This sheet builds the iron core of a ten-pole servo motor, 63 mm long, for 20,000 motors a year. Measure from the shaft's axis.

- Rotor: 40 mm across; keep 0.5 mm of air.
- Housing: an aluminium seat of 62.9 JS6, shrunk on hot. It must grip from -20 to 120 °C and hold 7.4 Nm.
- Winding: twelve coils, one round each tooth, laid by a needle 1.5 mm wide that enters from the bore. Each fills the space from 22.4 to 28.25 mm from the axis.
- End caps: three 1.2 mm pegs, 29.7 mm out, at 0, 90 and 180°.
- A 2 mm pin at 270° reaches in to 30.7 mm and sets the core's angle.

The flux alternates at up to 667 Hz.

At 667 Hz eddy losses rule the thickness. They grow with its square, so 0.5 mm sheet would double those of 0.35 mm. I take M270-35A at 0.35 mm, 180 sheets a core. That is 3.6 million a year, plainly a job for a progressive die. A bonding varnish joins the sheets without welds that would short them.

The bore is 41 mm for the air gap. Teeth are 5 mm wide. Each tooth's flux splits in two behind it, so the yoke has about half that, 2.6 mm at the slots' middle once the rim is ground. The slot mouths are 2 mm, just enough for the needle.

The finished rim is 63 mm. Punched edges scatter too much for a shrink fit of 0.1 mm, so the cured stack is ground to js6. A sheet punched at 63 mm would leave nothing to grind, and that fit would be lost. So the die punches the rim at 63.2 mm, which leaves 0.1 mm a side.

The 1.4 mm peg holes lie behind three teeth and also take the bonding jig's pins. A 2.1 mm notch behind the lowest tooth clears the pin's tip by 0.1 mm.

The part in CadQuery (millimetres):

```python
"""Stator lamination. The holes take the pins of the bonding jig, and then the end caps' pegs."""

import math
import cadquery as cq

TEETH = 12
TOOTH_ANGLE = 360 / TEETH
SHEET = 0.35                        # for 333 Hz at 4000 rpm and 667 Hz at 8000
STATOR_D = 63                       # of the cured stack, ground to js6
RIM_STOCK = 0.1                     # a side, for that grinding
STATOR_BORE = 41
TOOTH_W = 5
SLOT_X = (21.6, 28.9)               # along a slot's middle: back of the teeth's tips, and floor
SLOT_MOUTH = 2                      # for a needle 1.5 wide; it draws back as it lays the last layer, and has 1.9 between two coils
SLOT_CORNER_R = (0.2, 0.3)          # at the tips and at the floor
NOTCH = (30.6, 2.1)                 # along the back of the lowest tooth: floor, width
PEG_ANGLES = (0, 90, 180)           # unevenly spaced: the end caps go on one way only
PEG_AT = 29.7
PEG_HOLE = 1.4


def tan(degrees):
    return math.tan(math.radians(degrees))


def polar(radius, degrees):
    return radius * math.cos(math.radians(degrees)), radius * math.sin(math.radians(degrees))


def slot_corners(play=0.0):
    """One flank of a slot that lies along X, from the tooth's tip to the floor."""
    half = TOOTH_ANGLE / 2
    return [(x, x * tan(half) - (TOOTH_W / 2 + play) / math.cos(math.radians(half))) for x in (SLOT_X[0] + play, SLOT_X[1] - play)]


def slot():
    flank = [(STATOR_BORE / 2 - 1, SLOT_MOUTH / 2), (SLOT_X[0], SLOT_MOUTH / 2), *slot_corners()]
    body = cq.Workplane("XY").polyline([(x, -y) for x, y in flank] + flank[::-1]).close().extrude(SHEET)
    for corner, radius in zip(slot_corners(), SLOT_CORNER_R):
        body = (
            body.edges("|Z")
            .filter(lambda e: math.dist((e.Center().x, abs(e.Center().y)), corner) < 0.01)
            .fillet(radius)
        )
    return body


def notch():
    floor, width = NOTCH
    return (
        cq.Workplane("XY")
        .center(0, -floor - width / 2)
        .rect(width, width)
        .extrude(SHEET)
        .edges("|Z")
        .fillet(0.2)
    )


def slotted_ring(bore, outside):
    """Yoke and teeth; the first tooth lies along X."""
    ring = cq.Workplane("XY").circle(outside / 2).circle(bore / 2).extrude(SHEET)
    cutter = slot()
    for i in range(TEETH):
        ring = ring.cut(cutter.rotate((0, 0, 0), (0, 0, 1), (i + 0.5) * TOOTH_ANGLE))
    return ring


def peg_places():
    return [polar(PEG_AT, angle) for angle in PEG_ANGLES]


result = (
    slotted_ring(STATOR_BORE, STATOR_D + 2 * RIM_STOCK)
    .cut(notch())
    .faces(">Z")
    .workplane(origin=(0, 0, SHEET))
    .pushPoints(peg_places())
    .hole(PEG_HOLE)
)
```
